Two supports hold a standard 35 mm switchgear rail upright in a low steel cabinet, so 300 a year are needed. Measured from the cabinet's steel floor and the plane of the rail's back, each has one M4 screw coming from the front, 89 mm up, and the switchgear fills the space ahead of that plane. The gear and rail weigh 1.8 kg together, and clipping a unit on pushes one support backward with up to 50 N. One of the two also serves as an earthing point, with an M5 stud 10 mm beside the middle and 24 mm up on its front. The cabinet is dry and closed.

The push of 50 N decides, since the gear's weight is small. An L of 2 mm DC01 does it, laser cut and bent once, then welded to the floor.

- **Width:** 60 mm. The push acts 85 mm above the bend: 50 × 85 / (60 × 2² / 6) = 106 MPa, below the 140 MPa at which this steel may start to yield. It also leaves flat room for the earth stud beside the middle.
- **Height:** 119 mm, so the leaf backs the rail over its full 35 mm.
- **Foot:** 28 mm long and turned backward, away from the switchgear, where it can be welded.
- **Thread:** 2 mm sheet is too thin for M4, so a 5.4 mm hole takes a clinch nut on the back. The screw then goes in from the front alone, with no hand behind the rail.

The part in build123d (millimetres):

```python
"""Gear bracket. Its foot stands on the cabinet's floor at z = 2, so heights above the floor are 2 less than z. The rail's back is at y = 0, and y points backward."""

from build123d import *

CASTOR = 125
CASTOR_PAD = 8
FLOOR_T = 3
SHEET = 2
DECK = CASTOR + CASTOR_PAD + FLOOR_T
TUBE = 35
CABINET_AT = (60, 44, DECK + TUBE)
BACK = (0, 1, 0)
ON_END = (Align.CENTER, Align.CENTER, Align.MIN)


def facing(at, way):
    """A place at a point, with its z along a direction."""
    return Plane(origin=at, z_dir=way).location


def outline(points, plane=Plane.XY):
    """A closed sketch. A third number at a corner rounds it, or chamfers it if negative."""
    flat = [p[:2] for p in points]
    turn = sum(a[0] * b[1] - b[0] * a[1] for a, b in zip(flat, flat[1:] + flat[:1]))
    with BuildSketch(plane) as sketch:
        Polygon(*(flat if turn > 0 else flat[::-1]), align=None)
        for x, y, size in (p for p in points if len(p) > 2 and p[2]):
            corner = sketch.vertices().sort_by_distance((x, y, 0))[0]
            fillet(corner, size) if size > 0 else chamfer(corner, -size)
    return sketch.sketch


def rod(r, at, along, length, mode=Mode.ADD):
    with Locations(facing(at, along)):
        Cylinder(r, length, align=ON_END, mode=mode)


def shifted(points, by, closed=False):
    """A polyline moved to its left."""
    out = []
    for k, p in enumerate(points):
        runs = [(points[i - 1], points[i % len(points)]) for i in (k, k + 1) if closed or 0 < i < len(points)]
        left = [Vector(a[1] - b[1], b[0] - a[0]).normalized() for a, b in runs]
        move = (left[0] + left[-1]) * (by / (1 + left[0].dot(left[-1])))
        out.append((p[0] + move.X, p[1] + move.Y))
    return out


def bent_section(points, t, r, plane):
    """The section of a bent strip whose metal lies left of the points; r is the inner radius."""
    left = [0, *(1 if (b[0] - a[0]) * (c[1] - b[1]) > (b[1] - a[1]) * (c[0] - b[0]) else -1 for a, b, c in zip(points, points[1:], points[2:])), 0]
    radius = lambda turn: turn and (r + t if turn > 0 else r)
    return outline([(*p, radius(s)) for p, s in zip(points, left)] + [(*p, radius(-s)) for p, s in zip(shifted(points, t), left)][::-1], plane)


def pierce(r, points, along, length=12):
    """Cut holes through a sheet."""
    for p in points:
        rod(r, Vector(*p) - Vector(*along) * (length / 2), along, length, Mode.SUBTRACT)


CLINCH = {3: (2.1, 3.15, 1.5), 4: (2.7, 3.95, 2)}  # radius of shank and of body, height
INLET_AT = (700, 262)
GEAR_Z = INLET_AT[1] - CABINET_AT[2]

with BuildPart() as bracket:
    extrude(bent_section([(0, GEAR_Z + 30), (0, SHEET), (28, SHEET)], SHEET, SHEET, Plane.YZ), 30, both=True)
    pierce(CLINCH[4][0], [(0, 0, GEAR_Z)], BACK)

result = bracket.part
```
